In a robot's wrist one drive runs inside another. This is the outer shaft, which takes torque from a spur gear at the rear to a mitre gear at the front. Distances run back from the point where the mitre gears' axes meet.
- Mitre gear: 29 to 52 mm, bore 35, 5 mm key. It pushes back with about 310 N.
- Ball bearings 35 × 62 × 14: 52 to 66 mm and 304 to 318 mm.
- Spur gear: 453 to 471 mm, pitch diameter 72, bore 35, 5 mm key.
- From 328 to 447 mm it passes through a 38 mm hole in a part that turns separately. Between the bearings there is 54 mm of room.
- The inner shaft is 18 mm thick and goes in from behind. Its front runs in a 16 × 22 × 12 needle bearing inside this shaft, on a journal from 31 to 48 mm. Its own mitre gear has a 26 mm hub that ends at 28 mm, just in front of this shaft.
- Peak torque 37 Nm at 2,800 rpm.
- 600 robots a year, one in each.

Torque hardly matters here: 37 Nm in a 35 mm tube with a 20 mm bore gives about 5 MPa. The spur gear bends the shaft harder: 37 Nm at its 36 mm pitch radius, with a 20° pressure angle, is about 1,100 N on the teeth, 151 mm behind the middle of the rear bearing, and gives about 44 MPa there. That is still little for 42CrMo4. The neighbours set the sizes.

The bore leaves 1 mm round the inner shaft. Heavy 42CrMo4 tube is the stock, because drilling 20 mm through 441 mm of solid bar would be slow. The ends are then turned.

Both ends are 35 mm for the bearings and gears, and the rear one clears the 38 mm hole by 1.5 mm. Between the bearings the shaft stays 40 mm. Its two shoulders locate the inner rings, and the front one takes the mitre gear's thrust through the bearing.

The front is bored to 22 mm, 15 mm deep, as a press seat for the needle bearing. The mitre gear's key lies partly over it. With a 3 mm deep keyseat, 3.5 mm of wall is left between them.

CAD program (FreeCAD, mm):

```python
"""Tube shaft. z runs forward from the point where the mitre gears' axes meet, so distances back from it are negative."""

import FreeCAD as App
import Part
from FreeCAD import Vector

LEAD_IN = 0.5
SNUG = 0.011

KEYS = {6: (16, 3.5), 5: (12, 3)}  # DIN 6885 A, by width: length, depth in the shaft
GEAR_W = 18
A5_GEAR_X = -471
NEEDLE_X = -44.6


def keyseat(d, width, z):
    """A round-ended key slot along z, cut into the +x side of the shaft."""
    length, depth = KEYS[width]
    x, r, half = d / 2 - depth, width / 2, (length - width) / 2
    low, high = z - half, z + half
    wire = Part.Wire([
        Part.LineSegment(Vector(x, r, low), Vector(x, r, high)).toShape(),
        Part.Arc(Vector(x, r, high), Vector(x, 0, high + r), Vector(x, -r, high)).toShape(),
        Part.LineSegment(Vector(x, -r, high), Vector(x, -r, low)).toShape(),
        Part.Arc(Vector(x, -r, low), Vector(x, 0, low - r), Vector(x, r, low)).toShape(),
    ])
    return Part.Face(wire).extrude(Vector(depth + 1, 0, 0))


# Radii, and the z of each shoulder
seat_r = (35 + SNUG) / 2
body_r = 40 / 2
bore_r = 20 / 2
needle_r = (22 - SNUG) / 2
body_z0 = A5_GEAR_X + 167
body_z1 = body_z0 + 238
front = body_z1 + 36.4

c = LEAD_IN
step_c = min(c, 0.45 * (needle_r - bore_r))  # the step in the bore is too low for a full chamfer

# The half section as (radius, z), with every square outer corner chamfered
profile = [
    (seat_r - c, A5_GEAR_X), (seat_r, A5_GEAR_X + c),
    (seat_r, body_z0),
    (body_r - c, body_z0), (body_r, body_z0 + c),
    (body_r, body_z1 - c), (body_r - c, body_z1),
    (seat_r, body_z1),
    (seat_r, front - c), (seat_r - c, front),
    (needle_r + c, front), (needle_r, front - c),
    (needle_r, NEEDLE_X),
    (bore_r + step_c, NEEDLE_X), (bore_r, NEEDLE_X - step_c),
    (bore_r, A5_GEAR_X + c), (bore_r + c, A5_GEAR_X),
]
points = [Vector(r, 0, z) for r, z in profile]
section = Part.Face(Part.makePolygon(points + points[:1]))
TUBE_SHAFT = section.revolve(Vector(0, 0, 0), Vector(0, 0, 1), 360)

TUBE_KEYS = [keyseat(35, 5, A5_GEAR_X + GEAR_W / 2), keyseat(35, 5, -43)]

result = TUBE_SHAFT.cut(TUBE_KEYS)
Part.show(result)
```
